Fifteen notebooks of 380 x 260 x 25 mm stand on edge on this shelf in a charging cart, 370 N in all, and it may sag by 4 mm. Measured from the partition behind it and from mid-width, side panels stand at 348.8 mm, their 25 mm front flanges begin at 396.4 mm and the front posts behind these flanges at 398 mm; rivets meet it 14 mm below its surface, at 38, 198 and 358 mm along each side and at 95 and 285 mm either way along the back. Sixteen dividers at 38 mm pitch each drop in two 3 mm thick hooks, with necks 24 mm long centred 70 and 300 mm from the partition, and slide back to bring an 8 mm toe under the shelf; a door latch works in front, where no notebook may slide, and 6,000 shelves are made a year. A hat-shaped steel stiffener, 680 mm long, 64 mm wide and 10 mm high, is spot-welded across the underside, centred 198 mm from the partition.

The load is spread and three edges can be held, so a folded tray of 1.2 mm DC01 steel suits it. It is punched, folded, spot-welded to the stiffener that carries its middle, and coated.

Flanges of 25 mm turn down at the back and both sides and carry the ten rivet holes. The front edge has no support, so it needs depth of its own. A 20 mm lip turns up there, which stiffens the edge and also stops the notebooks short of the latch. It is hemmed inward, so hands and notebooks meet a round edge.

The shelf is 396 mm deep. Less the 3.6 mm hemmed lip, this leaves 392 mm for a 380 mm notebook.

Each divider hook has a slot of 34 x 3.8 mm. The neck and toe together are 32 mm long, so the hook drops through with 2 mm to spare and then slides back under the sheet. The sag is still to be tested.

The model, in FreeCAD:

```python
"""Shelf, drawn upside down: z points down from its upper surface, and y to the rear from mid-depth, with the partition at y = 198."""

import math

import FreeCAD as App
import Part
from FreeCAD import Vector

WIDTH = 700
T = 1.2
RIVET_HOLE = 4.2
PANEL_GAP = 0.4  # on each side of a folded panel, for bends and powder; its screws or rivets draw the flanges out
HEM = 6
INNER_W = WIDTH - 2 * (T + PANEL_GAP)
SHELF_D = 396
SHELF_LEG = 25
SHELF_LIP = 20  # keeps the notebooks from sliding into the latch
RIVET_AT = 14
SHELF_RIVET_YS = (-160, 0, 160)
TRAY_RIVET_XS = (-285, -95, 95, 285)
BAYS, BAY_PITCH = 15, 38
DIVIDER_XS = [(i - BAYS / 2) * BAY_PITCH for i in range(BAYS + 1)]
DIVIDER_T = 3
DIVIDER_PLAY = 0.4
HOOKS = (-300, -70)
HOOK_L = 24
HOOK_TOE = 8
DIVIDER_SLOT = DIVIDER_T + 2 * DIVIDER_PLAY

COS45 = math.sqrt(0.5)


def flange(out, t, length, height):
    """A flange along y, with its outside at x = out."""

    def p(x, z):
        return Vector(x, -length / 2, z)

    bend = out - 2 * t
    wire = Part.Wire([
        Part.makePolygon([p(bend - 1, 0), p(bend, 0)]),
        Part.Arc(p(bend, 0), p(bend + 2 * t * COS45, 2 * t - 2 * t * COS45), p(out, 2 * t)).toShape(),
        Part.makePolygon([p(out, 2 * t), p(out, height), p(out - t, height), p(out - t, 2 * t)]),
        Part.Arc(p(out - t, 2 * t), p(bend + t * COS45, 2 * t - t * COS45), p(bend, t)).toShape(),
        Part.makePolygon([p(bend, t), p(bend - 1, t), p(bend - 1, 0)]),
    ])
    return Part.Face(wire).extrude(Vector(0, length, 0))


def hemmed_lip(front, t, length, height):
    """A lip along x, folded down at y = front and hemmed inward."""

    def p(y, z):
        return Vector(-length / 2, y, z)

    straight = t - (height - 1.5 * t)
    bend = front + 2 * t
    fold = front + 1.5 * t
    wire = Part.Wire([
        Part.makePolygon([p(bend + 1, t), p(bend, t)]),
        Part.Arc(p(bend, t), p(bend - 2 * t * COS45, -t + 2 * t * COS45), p(front, -t)).toShape(),
        Part.makePolygon([p(front, -t), p(front, straight)]),
        Part.Arc(p(front, straight), p(fold, straight - 1.5 * t), p(front + 3 * t, straight)).toShape(),
        Part.makePolygon([
            p(front + 3 * t, straight),
            p(front + 3 * t, straight + HEM),
            p(bend, straight + HEM),
            p(bend, straight),
        ]),
        Part.Arc(p(bend, straight), p(fold, straight - 0.5 * t), p(front + t, straight)).toShape(),
        Part.makePolygon([p(front + t, straight), p(front + t, -t)]),
        Part.Arc(p(front + t, -t), p(bend - t * COS45, -t + t * COS45), p(bend, 0)).toShape(),
        Part.makePolygon([p(bend, 0), p(bend + 1, 0), p(bend + 1, t)]),
    ])
    return Part.Face(wire).extrude(Vector(length, 0, 0))


flat = (INNER_W - 4 * T, SHELF_D - 4 * T)
side = flange(INNER_W / 2, T, flat[1], SHELF_LEG)
back = flange(SHELF_D / 2, T, flat[0], SHELF_LEG).rotated(Vector(0, 0, 0), Vector(0, 0, 1), 90)

sheet = Part.makeBox(flat[0], flat[1], T, Vector(-flat[0] / 2, -flat[1] / 2, 0)).multiFuse([
    side,
    side.rotated(Vector(0, 0, 0), Vector(0, 0, 1), 180),
    back,
    hemmed_lip(-SHELF_D / 2, T, flat[0], SHELF_LIP),
]).removeSplitter()

side_rivets = [
    Part.makeCylinder(RIVET_HOLE / 2, WIDTH, Vector(-WIDTH / 2, y, RIVET_AT), Vector(1, 0, 0))
    for y in SHELF_RIVET_YS
]
back_rivets = [
    Part.makeCylinder(RIVET_HOLE / 2, 5, Vector(x, SHELF_D / 2 - 2.5, RIVET_AT), Vector(0, 1, 0))
    for x in TRAY_RIVET_XS
]
slot_l = HOOK_L + HOOK_TOE + 2
divider_slots = [
    Part.makeBox(
        DIVIDER_SLOT,
        slot_l,
        5,
        Vector(x - DIVIDER_SLOT / 2, SHELF_D / 2 + y - HOOK_TOE / 2 - slot_l / 2, -2.5),
    )
    for x in DIVIDER_XS
    for y in HOOKS
]

result = sheet.cut(side_rivets + back_rivets + divider_slots)
Part.show(result)
```
